Two parallel legs of a drone's landing gear need a brace between them, to keep them from spreading or twisting. The legs are tubes 18 mm across with their axes 132 mm apart. The brace must hold at any height on the plain tube, since drilling there would weaken the leg.

Take the middle between the legs as the datum. A radar bracket of 2 mm sheet rests against the outer face of some braces, 6 mm outward from the plane of the legs. Its screws, 2.9 mm tapping, enter 22 mm to either side of the middle. The radar weighs about 0.5 kg and doubles that in a hard landing. Toward the tank there are 19 mm from the plane of the legs. Expect mud, water and spray. Three go on each machine, 12,000 a year.

Holding a tube without drilling it means clamping, so the brace ends in two slit rings. One screw closes each. It passes freely through the outer ear and bites into the inner one, where a collar lengthens the thread to about 7 mm. The ears point away from the other leg, where a screwdriver reaches them.

I mould it in PA6-GF30: the rings have to flex when they close, and the bar has to stay stiff. The bar is 12 mm thick and 18 mm high. Six windows through its height leave two side walls of about 2.3 mm and cross ribs, so it cools evenly and sheds mass. The ribs at ±22 mm are 5 mm thick, because the radar's screws run through them.

The mould parts at mid-height. The bores are therefore narrowest there, at 18 mm, and widen slightly toward both faces.

The model, in build123d:

```python
"""Leg brace."""

import math
from build123d import *

X = Vector(1, 0, 0)
Z = Vector(0, 0, 1)
DRAFT = 0.6
PILOT = 2.4  # for 2.9 thread-forming screws
LEG_D = 18
LEG_Y = 66
BRACE_H = 18
BRACE_HALF = 6
BRACE_BOLTS = [-22, 22]
EAR, EAR_HALF = 17, 5


def lean(depth, angle=DRAFT):
    return depth * math.tan(math.radians(angle))


def level(z):
    return Plane.XY.offset(z)


def front(y):
    """The plane at y, facing -y; its outlines are (x, z)."""
    return Plane.XZ.offset(-y)


def box(u0, u1, v0, v1):
    return [(u0, v0), (u1, v0), (u1, v1), (u0, v1)]


def centred(w, h, u=0, v=0):
    return box(u - w / 2, u + w / 2, v - h / 2, v + h / 2)


def both_sides(half):
    """An outline from its half at u > 0."""
    return [*half, *[(-u, v) for u, v in reversed(half)]]


def outline(points, radius=0):
    area = sum(a[0] * b[1] - a[1] * b[0] for a, b in zip(points, [*points[1:], points[0]]))
    with BuildSketch() as sketch:
        Polygon(*(points if area > 0 else points[::-1]), align=None)
        if radius:
            fillet(sketch.vertices(), radius)
    return sketch.face()


def pad(plane, points, depth, radius=0, draft=0, both=False, mode=Mode.ADD):
    """Extrudes an outline with round corners; it narrows away from the plane by the draft."""
    face = plane * (outline(points, radius) if isinstance(points, list) else points)
    ways = (depth, -depth) if both else (depth,)
    halves = [extrude(face if way > 0 else -face, abs(way), taper=draft, mode=Mode.PRIVATE) for way in ways]
    add(halves[0] + halves[1] if both else halves[0], mode=mode)


def pocket(plane, points, depth, radius=0, draft=0, both=False):
    pad(plane, points, depth, radius, draft, both, Mode.SUBTRACT)


def turned(profile, at=(0, 0, 0), way=Z, corners=(), mode=Mode.ADD):
    """Revolves a profile of (radius, height); corners lists (index, radius) of those that are rounded."""
    face = outline(profile)
    for index, radius in corners:
        face = face.fillet_2d(radius, [face.vertices().sort_by_distance((*profile[index], 0))[0]])
    add(Plane(at, z_dir=way) * Solid.revolve(Plane.XZ * face, 360, Axis.Z), mode=mode)


def boss(at, way, d, length, draft=0, mode=Mode.ADD):
    turned([(0, 0), (d / 2, 0), (d / 2 - lean(length, draft), length), (0, length)], at, way, mode=mode)


def hole(at, way, d, depth, draft=0):
    boss(at, way, d, depth, draft, Mode.SUBTRACT)


def waisted_hole(at, way, d, depth):
    """A hole that two core pins make; it is narrowest where they meet."""
    turned([(0, -depth), (d / 2 + lean(depth), -depth), (d / 2, 0), (d / 2 + lean(depth), depth), (0, depth)], at, way, mode=Mode.SUBTRACT)


def leg_ring(y, side, height, through):
    """A slit ring round the leg at y, with ears toward side; through is the far ear's hole."""
    turned([(0, -height / 2), (11.9, -height / 2), (12, 0), (11.9, height / 2), (0, height / 2)], (0, y, 0))
    pad(level(0), centred(2 * EAR_HALF, 14, 0, y + side * (EAR - 2)), height / 2, 1.5, DRAFT, both=True)
    waisted_hole((0, y, 0), Z, LEG_D, height)
    pocket(front(y + side * EAR), both_sides([(1, -height), (0.75, 0), (1, height)]), 10, both=True)
    hole((0, y + side * EAR, 0), X, max(through, 3.2), 8)
    hole((0, y + side * EAR, 0), -X, through, 8)


with BuildPart() as part:
    pad(level(0), centred(2 * BRACE_HALF, 2 * LEG_Y - 16), BRACE_H / 2, draft=DRAFT, both=True)
    for y0, y1 in ((-53, -40), (-37.5, -24.5), (-19.5, -1.2), (1.2, 19.5), (24.5, 37.5), (40, 53)):
        for way in (-1, 1):
            pocket(level(way * BRACE_H / 2), box(-3.7, 3.7, y0, y1), -way * BRACE_H / 2, 1.5, DRAFT)
    for side in (-1, 1):
        leg_ring(side * LEG_Y, side, BRACE_H, PILOT)
        turned([(PILOT / 2, 4), (3.2, 4), (3.1, 8.4), (PILOT / 2, 8.4)], (0, side * (LEG_Y + EAR), 0), -X)
    for y in BRACE_BOLTS:
        hole((-8, y, 0), X, PILOT, 16)

result = part.part
```
